- Floor and flanks of a mobile robot's chassis. Datum: x forward and y left from the middle of the four wheels, z up from the ground.
- End walls, 3 mm thick, stand from z 100 to 267, have outer faces at x 345 and −390 and wrap 28 mm round each corner.
- Suspension shafts lie across at x ±150, z 127, 404 mm long with shims; an M8 screw enters each end.
- Wheel axles, Ø24, pass the flanks at x ±260, z 127. They rise 14, drop 6 and shift 1 mm in x.
- Rails inside the flanks, top at z 267, take M5 screws at x ±135 and ±275, z 257.
- A battery tray, 228 wide, underside at z 120, passes through both flanks. The battery on it, 172 wide, top at z 230, slides out sideways.
- Driver boards, 90 × 80, at x ±235, y ±62, must come out downward.
- Up to 530 N a wheel. 20 a year.

One sheet of 3 mm S235, laser-cut and bent into a U, gives floor and flanks without tooling, and it welds well to the end walls. It is 410 mm wide outside and 167 high. The flanks stop 28 mm short of each end, so the end walls' returns meet them edge to edge.

Each axle has a slot 28 mm wide that runs up to z 155 and down through the bend. At the top of its travel the axle reaches 141 + 12 = 153, which leaves 2 mm. The shafts' screws get 8.2 mm holes. An opening of 232 × 118 mm in each flank passes tray and battery.

Two hatches in the floor, 104 × 256 mm, let the boards down in pairs. Round each are six M3 threads for a cover plate; 3 mm of steel gives them six turns. Above the tray's opening only 29 mm of each flank are left, so the rail screwed on there shares the load.

CAD program (build123d, mm):

```python
"""Chassis channel. z = 0 is the floor's underside, 100 mm above the ground."""

import math
from collections import namedtuple
from build123d import *

WHEEL_R = 127
WHEEL_X = 260
SWING_LEN = 110
AXLE_SLOT_W, AXLE_SLOT_TOP = 28, WHEEL_R + 28
PIVOT_X = WHEEL_X - SWING_LEN
CHASSIS_FRONT, CHASSIS_REAR, CHASSIS_Y, CHASSIS_Z, CHASSIS_TOP, CHASSIS_T = 345, -390, 205, 100, 267, 3
END_RETURN = 28
RAIL_H = 20
RAIL_Z = CHASSIS_TOP - RAIL_H / 2
RAIL_SCREW_X = (-275, -135, 135, 275)
POD_Z = 118.5
POD_TOP = 243
POD_T = 1.5
TRAY_X = 114
TRAY_Z = POD_Z + POD_T
WHEEL_BOARD_AT = (235, 62)
BELLY_HATCH = (52, 128)
BELLY_LAP = 14
PITCH = {3: 0.5, 4: 0.7, 5: 0.8, 6: 1, 8: 1.25, 12: 1.5}  # M12 x 1.5 is a fine pitch
CLEAR = {3: 3.4, 4: 4.5, 5: 5.5, 6: 6.6, 8: 9}
DOWN = (0, 0, -1)
Drilling = namedtuple("Drilling", "at along d depth thread sink ream fine", defaults=(0, 0, False, 0))  # thread: its depth; sink: countersink diameter; fine: a fine pitch
Flange = namedtuple("Flange", "at heading width angle face flanges", defaults=((),))  # face: x along the bend, y from its end
Sheet = namedtuple("Sheet", "t face flanges", defaults=((),))


def frame(origin, z, x=None):
    return Location(Plane(origin=origin, x_dir=x, z_dir=z))


def chamfered(points):
    """Corners (r, z) or (r, z, chamfer) as plain corners."""
    out = []
    for before, p, after in zip([points[-1], *points], points, [*points[1:], points[0]]):
        if len(p) == 2:
            out.append(p)
        else:
            out += [tuple(a + (b - a) * p[2] / math.dist(p[:2], q[:2]) for a, b in zip(p[:2], q)) for q in (before, after)]
    return out


def half_section(points):
    """The sketch of a turned piece, to revolve about z."""
    return Face(Wire.make_polygon([(r, 0, z) for r, z in chamfered(points)]))


def turning(points):
    return math.copysign(1, sum(a[0] * b[1] - a[1] * b[0] for a, b in zip(points, [*points[1:], points[0]])))


def outline(points, inset=0):
    """A face through corners (x, y, radius), drawn in by inset."""
    points = points[:: int(turning(points))]
    spots, bends = [Vector(p[:2]) for p in points], []
    for before, p, after, given in zip([spots[-1], *spots], spots, [*spots[1:], spots[0]], points):
        a, b = (p - before).normalized(), (after - p).normalized()
        turn = math.atan2(a.cross(b).Z, a.dot(b))
        inward = Vector(-a.Y - b.Y, a.X + b.X).normalized()
        p = p + inward * (inset / math.cos(turn / 2))
        r = given[2] - inset * math.copysign(1, turn) if len(given) > 2 and given[2] else 0
        leg = r * abs(math.tan(turn / 2))
        bends.append((p - a * leg, p + inward * math.copysign(r / math.cos(turn / 2) - r, turn), p + b * leg))
    edges = []
    for (start, middle, end), following in zip(bends, [*bends[1:], bends[0]]):
        if (end - start).length > 1e-6:
            edges.append(Edge.make_three_point_arc(start, middle, end))
        if (following[0] - end).length > 1e-6:
            edges.append(Edge.make_line(end, following[0]))
    return Face(Wire(edges))


def oblong(x0, x1, y0, y1, r=0):
    return outline([(x0, y0, r), (x1, y0, r), (x1, y1, r), (x0, y1, r)])


def disc(d, x=0, y=0):
    return Face(Wire.make_circle(d / 2, Plane(origin=(x, y, 0))))


def pierced(face, *openings):
    return face.cut(*openings).faces()[0]


def tapped(at, along, size, thread, depth=None):
    """A tapped hole: blind and drilled three pitches past its thread, or through a given depth."""
    return Drilling(tuple(at), tuple(along), size, depth or thread + 3 * PITCH[size], thread)


def drill(holes):
    """Cuts the holes from the piece that is being built."""
    tools = []
    for h in holes:
        r = h.d / 2
        side = [(h.sink / 2, -0.5), (h.sink / 2, 0), (r, h.sink / 2 - r)] if h.sink else [(r, -0.5)]
        if 0 < h.thread < h.depth:
            side += [(r, h.thread), (r := r - PITCH[h.d] / 2, h.thread)]
        tools.append(frame(h.at, h.along) * Solid.revolve(half_section([(0, -0.5), *side, (r, h.depth), (0, h.depth)]), 360, Axis.Z))
    add(tools, mode=Mode.SUBTRACT)


def bend_line(flange):
    return Pos(*flange.at) * Rot(0, 0, flange.heading - 90)


def bend_spans(flange):
    """The stretches of a bend that are left between the slots that run through it."""
    return [sorted(v.X for v in edge.vertices()) for edge in flange.face.edges() if abs(edge.center().Y) < 1e-6]


def fold(sheet, place=Location()):
    """Adds a sheet and its flanges to the piece that is being built; the inner bend radius is one thickness."""
    t = sheet.t
    extrude(place * sheet.face, t, dir=place.z_axis.direction)
    for flange in sheet.flanges:
        edge, rise = place * bend_line(flange), 2 * t if flange.angle > 0 else -t
        hinge = edge * Pos(0, 0, rise)
        for span in bend_spans(flange):
            add(Solid.revolve(edge * Rot(90, 0, 0) * oblong(*span, 0, t), abs(flange.angle), Axis(hinge.position, hinge.x_axis.direction * flange.angle)))
        fold(Sheet(t, flange.face, flange.flanges), hinge * Rot(flange.angle, 0, 0) * Pos(0, 0, -rise))


def wall(at, heading, width, length, angle=90, openings=(), flanges=()):
    face = oblong(-width / 2, width / 2, 0, length)
    return Flange(at, heading, width, angle, pierced(face, *openings) if openings else face, flanges)


def channel_sheet():
    t, middle = CHASSIS_T, (CHASSIS_FRONT + CHASSIS_REAR) / 2
    half, foot = CHASSIS_Y - 2 * t, CHASSIS_Z + 2 * t
    openings = [oblong(-TRAY_X - 2, TRAY_X + 2, TRAY_Z, POD_TOP - 5, 2), *(disc(CLEAR[5], x, RAIL_Z) for x in RAIL_SCREW_X)]
    for end in (1, -1):
        openings += [disc(8.2, end * PIVOT_X, WHEEL_R), Pos(end * WHEEL_X, 0) * oblong(-AXLE_SLOT_W / 2, AXLE_SLOT_W / 2, 0, AXLE_SLOT_TOP, 12)]  # the axle's slot runs through the bend
    sides = [wall((middle, side * half), 90 * side, CHASSIS_FRONT - CHASSIS_REAR - 2 * END_RETURN, CHASSIS_TOP - foot, openings=[Pos(-side * middle, -foot) * o for o in openings]) for side in (1, -1)]
    x, y = BELLY_HATCH
    hatches = [Pos(end * WHEEL_BOARD_AT[0], 0) * oblong(-x, x, -y, y, 8) for end in (1, -1)]
    return Sheet(t, pierced(oblong(CHASSIS_REAR + t, CHASSIS_FRONT - t, -half, half), *hatches), sides)


def channel_holes():
    return [tapped((end * WHEEL_BOARD_AT[0] + x, y, CHASSIS_T), DOWN, 3, CHASSIS_T, CHASSIS_T) for end in (1, -1) for x, y in belly_screws()]


def belly_screws():
    return [(side * (BELLY_HATCH[0] + BELLY_LAP / 2), k * (BELLY_HATCH[1] - 10)) for side in (1, -1) for k in (-1, 0, 1)]


with BuildPart() as channel:
    fold(channel_sheet())
    drill(channel_holes())

result = channel.part
```
